- Job: carries one finger of an air gripper and slides 4 mm outward along x. 4,000 a year, greased, indoors.
- Datum: underside, below the finger's key, jaw closed; z up, mm.
- Guide in the aluminium body, x -5.5 to 8: T-slot with foot space 14.8 x 6.05 high and neck gap 8.05. Body top at z 10.5.
- Finger: foot 20 long, channel 8 wide and 2.5 deep, 2 mm cross key at x 0, M4 screws at x ±5.5.
- Cover: underside z 9.3, inward of x -10.35.
- Drive: a cam rising 4.8, with two hooks 2.8 thick and 4.4 apart, leaning inward 40 degrees from z. The planes of their outer faces cross z 0 at x -6.4. The cam's round outside, 27 in diameter about x -20, trims the hooks' lower ends, which lie at z -2.5. Behind them is a space 2.8 deep and 8.4 wide.
- Assembly: the cam comes down from above while the jaw stands 6.5 further out.
- Load: 73 N along x, 30 above the finger seat; the cam drives with up to 575 N.

The jaw rubs on both the guide and the cam, so it is 16MnCr5, milled from flat bar in four set-ups, carburised, ground and phosphated.

Its section is an inverted T: foot 14 x 6 mm, neck 8 mm, which leaves 0.05 mm of play in the guide. The neck keeps its 8 mm up to the finger seat, so the same ground faces fit the finger's channel. A relief 0.2 mm deep above the foot gives the wheel its run-out. At 13.5 mm high, the seat lifts the finger's foot 0.5 mm clear of the body.

Inward, a nose 9 mm high passes 0.3 mm under the cover. Oblique grooves 2.9 mm wide in both flanks take the hooks and leave a web of 3.6 mm with a T-head behind it. The hooks push on one side of the groove and pull on the other. Each groove opens upward in a funnel, through which the hooks drop when the jaw is drawn out.

CAD program (CadQuery, mm):

```python
"""Jaw. x points outward; the origin lies in the underside, below the key slot."""

import math
import cadquery as cq

JAW_GAP = 20  # between opposite pads, closed
WEDGE = 40  # slope from the axis
RATIO = math.tan(math.radians(WEDGE))
M4 = (4, 0.7, 3.3)
DRILL_POINT = 140
BREAK = 0.2  # broken edges
LEAD = 0.4  # lead-in chamfers
WALL_Z = 28
GUIDE_Z = 30.5  # underside of the jaws
PAD_L, PAD_W, JAW_H = 20, 8, 13.5
FOOT_W, FOOT_H = 14, 6
JAW_CHAMFER = 0.6
RELIEF_W, RELIEF_DEPTH, RELIEF_RISE = 1, 0.2, 0.1  # grinding relief, cut square into the neck just above the foot
KEY_W, KEY_DEPTH = 2, 2
FINGER_PITCH = 11
FINGER_TAPPED, FINGER_DRILLED = 8, 9.5
NOSE_L, NOSE_H, WEB_W = 5.5, 9, 3.6  # T-headed nose under the cover
MOUTH_L, MOUTH_H, MOUTH_ANGLE = 3, 3, 20  # each groove opens upward in a funnel for the cam's hook; its floor blunts the T-head's tip
JAW_R = (JAW_GAP + PAD_L) / 2  # from the axis to the key slot, closed
SLOT_FLOOR, HOOK_IN, HOOK_OUT = 6.4, 9.2, 12
HOOK_PLAY, SLOT_PLAY = 0.05, 0.2  # a side: on the driving faces, where the coats take 0.015 of it, and on the free ones


def cam_slope(offset, z):
    """x of a slope at height z, in the cam's coordinates."""
    return offset / math.cos(math.radians(WEDGE)) - z * RATIO


def jaw_slope(offset, z):
    """x of the same slope in the jaw's coordinates."""
    return cam_slope(offset, z + GUIDE_Z - WALL_Z) - JAW_R


def band(slope, inner, outer, z0, z1):
    """Corners of the strip between two slopes."""
    return [(slope(inner, z0), z0), (slope(outer, z0), z0), (slope(outer, z1), z1), (slope(inner, z1), z1)]


def mouth_slope(z):
    """x of the funnel's wall at height z, in the jaw's coordinates."""
    return MOUTH_L - PAD_L / 2 - NOSE_L - (NOSE_H - z) * math.tan(math.radians(MOUTH_ANGLE))


def point_depth(d):
    return d / 2 / math.tan(math.radians(DRILL_POINT / 2))


def tapped_hole(thread, tapped, drilled):
    """A blind tapped hole down from z = 0: chamfered mouth, thread at its major diameter, tap drill and point."""
    major, core = thread[0] / 2, thread[2] / 2
    return (
        cq.Workplane("XZ")
        .polyline([(0, 0), (0, -drilled - point_depth(2 * core)), (core, -drilled), (core, -tapped), (major, -tapped), (major, -BREAK), (major + BREAK, 0)])
        .close()
        .revolve(360, (0, 0, 0), (0, 1, 0))
    )


tip, end, throat = -PAD_L / 2 - NOSE_L, PAD_L / 2, NOSE_H - MOUTH_H
neck, foot, c = PAD_W / 2, FOOT_W / 2, JAW_CHAMFER
relief_z = FOOT_H + RELIEF_RISE
finger_thread = tapped_hole(M4, FINGER_TAPPED, FINGER_DRILLED)

# inverted T, with a grinding relief beside the neck
jaw = (
    cq.Workplane("YZ", origin=(tip, 0, 0))
    .polyline([
        (0, 0), (foot - c, 0), (foot, c), (foot, FOOT_H - c), (foot - c, FOOT_H), (neck, FOOT_H),
        (neck, relief_z), (neck - RELIEF_DEPTH, relief_z), (neck - RELIEF_DEPTH, relief_z + RELIEF_W), (neck, relief_z + RELIEF_W),
        (neck, JAW_H - c), (neck - c, JAW_H), (0, JAW_H),
    ])
    .mirrorY()
    .extrude(end - tip)
)

# step under the cover, and the broken edge at the other end
jaw = jaw.cut(
    cq.Workplane("XZ")
    .polyline([(tip, NOSE_H), (-end, NOSE_H), (-end, JAW_H - BREAK), (-end + BREAK, JAW_H), (tip, JAW_H)])
    .close()
    .polyline([(end, JAW_H - BREAK), (end, JAW_H), (end - BREAK, JAW_H)])
    .close()
    .extrude(foot, both=True)
)

# clears the floor of the cam's slot
jaw = jaw.cut(
    cq.Workplane("XZ")
    .polyline(band(jaw_slope, 0, SLOT_FLOOR + SLOT_PLAY, 0, NOSE_H))
    .close()
    .extrude(foot, both=True)
)

# key slot, with broken edges
key_plane = cq.Workplane("XZ", origin=(0, 0, JAW_H))
jaw = jaw.cut(key_plane.rect(KEY_W, 2 * KEY_DEPTH).extrude(foot, both=True))
jaw = jaw.cut(key_plane.polygon(4, KEY_W + 2 * BREAK).extrude(foot, both=True))

for side in (1, -1):
    # the foot ends on the opening slope
    jaw = jaw.cut(
        cq.Workplane("XZ", origin=(0, -side * neck, 0))
        .polyline(band(jaw_slope, 0, HOOK_OUT + HOOK_PLAY, 0, NOSE_H))
        .close()
        .extrude(side * foot)
    )
    # oblique groove for the cam's hook, and its funnel
    web_plane = cq.Workplane("XZ", origin=(0, -side * WEB_W / 2, 0))
    jaw = jaw.cut(
        web_plane.polyline(band(jaw_slope, HOOK_IN - HOOK_PLAY, HOOK_OUT + HOOK_PLAY, 0, NOSE_H))
        .close()
        .extrude(side * foot)
    )
    jaw = jaw.cut(
        web_plane.polyline([(tip, NOSE_H), (tip, throat), (mouth_slope(throat), throat), (mouth_slope(NOSE_H), NOSE_H)])
        .close()
        .extrude(side * foot)
    )

# lead-ins on the nose
jaw = jaw.cut(
    cq.Workplane("XY")
    .pushPoints([(tip, neck), (tip, -neck)])
    .polygon(4, 2 * LEAD)
    .extrude(NOSE_H)
)

for x in (-FINGER_PITCH / 2, FINGER_PITCH / 2):
    jaw = jaw.cut(finger_thread.translate((x, 0, JAW_H)))

result = jaw
```
